Datum: where the tail shaft (y, left) crosses the boom's axis (x, forward); z is up.

- Carries a small helicopter's tail rotor shaft on the end of its boom.
- Boom: 40 mm tube, its end at x = 44. Two M4 bolts cross it along y at x = 62 and 84, and also hold a servo bracket on a flat face at y = 23.
- Shaft: two 8 × 16 × 5 bearings, outer faces at y = ±21. Between them runs a belt pulley 35 mm over its flanges, which stand 11 mm apart. The 9 mm wide belt leaves forward through the boom, its runs up to 16.3 mm above and below the axis.
- A forked lever pivots on M4 shoulder screws at x = 38, y = -38.4, on faces at z = ±23.
- An upright 8 mm guard rod ends at x = -28 and must be held.
- Loads: 46 N rotor thrust along y, about 200 N belt pull forward, 61 N at the lever's pivot.
- Outdoors, fertiliser dust. 200 a year.

Boom, shaft and lever must stay true to one another, so I mill one block of 6061 rather than bolt up plates.

The front is a 46 mm square with a 40.1 mm socket, 50 mm deep. The boom's end meets its floor, and the belt's pull presses the two together. A 3 mm slit and a cross cut free the socket's lower side, so that one M4 screw through a lug pinches the tube; the two cross bolts stop it turning.

Behind, two 6 mm cheeks stand either side of a 30 mm wide pocket, open above and below, so the pulley can be put in and the belt looped over it. Each bearing goes in from outside against a 1 mm lip. A 36 × 20 mm slot joins pocket and socket for both belt runs. Fully round ends would come too close to the belt: 0.6 mm at the edges of a centred belt, and about 0.1 mm once it has run over against a flange, so it might chafe. I therefore square the slot's ends out to corners of 6 mm radius, which leaves 1.5 mm even then.

An arm on the right side, as tall as the square, takes the lever's pivot screws top and bottom. The guard rod enters an 8.1 mm hole, with an M4 set screw from behind.

The part in build123d (millimetres):

```python
"""Tail case. Its origin is where the tail shaft crosses the boom's axis."""

import math
from build123d import *

PITCH = {2.5: 0.45, 3: 0.5, 4: 0.7, 5: 0.8, 6: 1, 8: 1.25, 10: 1.5, 12: 0.75, 16: 1}  # metric threads
TIGHT = 0.01
CLEAR = {2.5: 2.9, 3: 3.4, 4: 4.5, 5: 5.5, 6: 6.6}  # clearance holes
SHORT_LINK = 28
BOOM_D = 40
GUARD_D = 8
GUARD = [(-1140, 322), (-1244, 322), (-1347, 88), (-1402, 88), (-1428, 300), (-1428, 345)]
TAIL_X = -1400
TAIL_HUB_Y = -83
TAIL_PITCH = 6
CASE_SQUARE, CASE_X, CASE_CHEEK, CASE_POCKET, CASE_SCREWS = 46, (-37, 26, 44, 94), (21, 20), (-19, 21, 30), (62, 84)  # x from the tail shaft: rear, shoulder, seat, front
CASE_SOCKET, BELT_WAY = BOOM_D + 0.1, (36, 20, 6)  # the belt's slot: height, width and corner radius; round ends would come too close to the belt's edges
CASE_SLIT, CASE_RELIEF, CASE_LUG, CASE_PINCH = 3, (50, 55, 8), (67, 79, 14, 10), 28  # the socket's clamp: x, x and depth under the axis; x, x, width and height
TAIL_HORN = 20
TAIL_LINK_X, YOKE = 9.5, (14, 50, 9)
YOKE_GAP = 6.5
PITCH_RING = 7
FORK_PIVOT_X = 38
FORK_EYE = 12
HIGH = (Align.CENTER, Align.CENTER, Align.MAX)


def rounded(corners, close=True):
    """A wire of lines and arcs through corners (u, v) or (u, v, radius)."""
    points = [Vector(*c[:2]) for c in corners]
    arcs = []
    for k, (c, p) in enumerate(zip(corners, points)):
        if len(c) < 3 or not c[2] or (not close and k in (0, len(points) - 1)):
            arcs.append((p, None, p))
            continue
        a, b = (points[k - 1] - p).normalized(), (points[(k + 1) % len(points)] - p).normalized()
        half = math.acos(a.dot(b)) / 2
        leg = c[2] / math.tan(half)
        arcs.append((p + a * leg, p + (a + b).normalized() * (c[2] / math.sin(half) - c[2]), p + b * leg))
    edges = []
    for k, (start, middle, end) in enumerate(arcs):
        if middle is not None:
            edges.append(Edge.make_three_point_arc(start, middle, end))
        after = arcs[(k + 1) % len(arcs)][0]
        if (close or k < len(arcs) - 1) and (after - end).length > 1e-6:
            edges.append(Edge.make_line(end, after))
    return Wire(edges)


def outline(corners):
    """A flat face with those corners, facing up."""
    face = Face(rounded(corners))
    return face if face.normal_at().Z > 0 else -face


def on(point, z_dir=(0, 0, 1), x_dir=None):
    """The place at a point whose z runs along z_dir."""
    return Plane(point, x_dir=x_dir, z_dir=z_dir).location


def drill(d, depth):
    """A hole down from each current place."""
    Cylinder(d / 2, depth, align=HIGH, mode=Mode.SUBTRACT)


def tap(d, depth):
    """A blind thread, with its core hole running on."""
    drill(d, depth)
    drill(round(d - PITCH[d], 1), depth + 3 * PITCH[d])


def seat(d, depth, lead=0.5):
    """A bore with a lead-in chamfer."""
    drill(d, depth)
    Cone(d / 2, d / 2 + lead, lead, align=HIGH, mode=Mode.SUBTRACT)


BEARINGS = {"6004": (20, 27, 42, 12), "6002": (15, 20.4, 32, 9), "6001": (12, 17.1, 28, 8), "6801": (12, 14.9, 21, 5), "698": (8, 11.5, 19, 6), "688": (8, 10.6, 16, 5),
            "6809": (45, 50, 58, 7)}  # bore, inner ring, outside, width


def housing(name):
    """The diameter and depth of a bearing's seat."""
    return BEARINGS[name][2] - TIGHT, BEARINGS[name][3]


TAIL_BALL = (Rot(-TAIL_PITCH, 0, 0) * Pos(TAIL_LINK_X, -TAIL_HORN, 0)).position
YOKE_Y = TAIL_HUB_Y + TAIL_BALL.Z + math.sqrt(SHORT_LINK ** 2 - (TAIL_HORN + TAIL_BALL.Y) ** 2)
PITCH_RING_Y = YOKE_Y + YOKE[2] / 2 + YOKE_GAP  # its outer face
FORK_Y = PITCH_RING_Y + PITCH_RING / 2

(rear, shoulder, bottom, front), (cheek, rise), (pocket_rear, pocket_front, pocket) = CASE_X, CASE_CHEEK, CASE_POCKET
with BuildPart() as case:
    with Locations((shoulder, 0, 0)):
        Box(front - shoulder, CASE_SQUARE, CASE_SQUARE, align=(Align.MIN, Align.CENTER, Align.CENTER))
    with BuildSketch():
        add(outline([(rear, -cheek, 8), (shoulder, -cheek), (shoulder, cheek), (rear, cheek, 8)]))
        with Locations(((pocket_rear + pocket_front) / 2, 0)):
            RectangleRounded(pocket_front - pocket_rear, pocket, 4.5, mode=Mode.SUBTRACT)
    extrude(amount=rise, both=True)
    with BuildSketch() as lug:  # the pitch fork's pivot
        with Locations((FORK_PIVOT_X, (FORK_Y - CASE_SQUARE / 4) / 2)):
            SlotCenterToCenter(-FORK_Y - CASE_SQUARE / 4, FORK_EYE, rotation=90)
        with Locations((shoulder, 0)):
            Rectangle(front - shoulder, CASE_SQUARE, align=(Align.MIN, Align.CENTER))
        fillet([v for v in lug.vertices() if abs(abs(v.X - FORK_PIVOT_X) - FORK_EYE / 2) < 0.01 and abs(v.Y + CASE_SQUARE / 2) < 0.01], 5.5)
    extrude(amount=CASE_SQUARE / 2, both=True)
    with Locations(*[on((FORK_PIVOT_X, FORK_Y, side * CASE_SQUARE / 2), (0, 0, side)) for side in (-1, 1)]):
        tap(4, 8)
    with Locations(((CASE_LUG[0] + CASE_LUG[1]) / 2, 0, -CASE_SQUARE / 2)):
        Box(CASE_LUG[1] - CASE_LUG[0], *CASE_LUG[2:], align=HIGH)
    with Locations(on((front, 0, 0), (1, 0, 0))):
        seat(CASE_SOCKET, front - bottom)
    with BuildSketch(Plane.YZ.offset(bottom)):
        RectangleRounded(*BELT_WAY, rotation=90)
    extrude(amount=pocket_front - bottom - 5, mode=Mode.SUBTRACT)
    with Locations((CASE_RELIEF[0], 0, -CASE_RELIEF[2])):
        Box(CASE_RELIEF[1] - CASE_RELIEF[0], CASE_SQUARE, CASE_SQUARE, align=(Align.MIN, Align.CENTER, Align.MAX), mode=Mode.SUBTRACT)
        Box(front, CASE_SLIT, CASE_SQUARE, align=(Align.MIN, Align.CENTER, Align.MAX), mode=Mode.SUBTRACT)
    with Locations(on(((CASE_LUG[0] + CASE_LUG[1]) / 2, CASE_LUG[2] / 2, -CASE_PINCH), (0, 1, 0))):
        drill(CLEAR[4], CASE_LUG[2])
    with Locations(*[on((0, side * cheek, 0), (0, side, 0)) for side in (-1, 1)]):
        seat(*housing("688"))
        drill(13, cheek)
    with Locations(*[on((x, CASE_SQUARE / 2, 0), (0, 1, 0)) for x in CASE_SCREWS]):
        drill(CLEAR[4], CASE_SQUARE)
    with Locations((GUARD[-1][0] - TAIL_X, 0, rise)):
        drill(GUARD_D + 0.1, 2 * rise)
    with Locations(on((rear, 0, -10), (-1, 0, 0))):
        drill(4, GUARD[-1][0] - TAIL_X - rear)

result = case.part
```
